Clean water goes in at the top of the machine, but its tank lies low and to the side. Design the pipe between the two.

Positions are left of the machine's centreline, and heights are from the floor; both ends lie in one upright plane across the machine. The tank's roof is level polyethylene, 8 mm thick, with its top at 596. The pipe goes through it at 332 left. A polyethylene filler neck stands upright with its level underside at 948, centred 224 left, on an end face 56 mm across round a bore of 44. A second tank's side, 182 left, must stay clear.

The pipe carries no pressure, only 90 litres in about five minutes from a hose, and it must not drip at either joint. Water with detergent may stand in it. 300 a year.

Both neighbours are polyethylene, so I take HDPE pipe, which can be welded to them and then has no seal to leak. A straight run from 332 left to 224 left over 352 mm of height leans by 17 degrees. A bend isn't needed.

Pipe of 50 × 3 fits the neck and leaves a bore of 44. Ninety litres in five minutes are 0.3 l/s, which runs at only 0.2 m/s through it. At the top its side stays about 16 mm clear of the second tank.

The pipe is sawn from stock. The upper end is mitred by 17 degrees, so that its face is level and the neck stands upright on it. The lower end is cut square and reaches 25 past the roof's top along the axis. Even its higher side then comes out below the 8 mm wall. Along the axis the pipe is 393 long.

The part in CadQuery (millimetres):

```python
"""Fill pipe. The origin is where its axis meets the top of the tank's roof; Z runs up the axis, and X points toward the machine's centreline."""

import cadquery as cq

FILL_TILT = 17
FILL_D = 50
FILL_L = 368
FILL_DIP = 25
PIPE_WALL = 3


def tube(d, wall, z0, z1):
    return (
        cq.Workplane("XY", origin=(0, 0, z0))
        .circle(d / 2)
        .circle(d / 2 - wall)
        .extrude(z1 - z0)
    )


def make_fill_pipe():
    plain = tube(FILL_D, PIPE_WALL, -FILL_DIP, FILL_L + FILL_D)
    above = (
        cq.Workplane("XY", origin=(0, 0, FILL_L))
        .transformed(rotate=(0, -FILL_TILT, 0))
        .rect(2 * FILL_D, 2 * FILL_D)
        .extrude(2 * FILL_D)
    )
    return plain.cut(above)


result = make_fill_pipe()
```
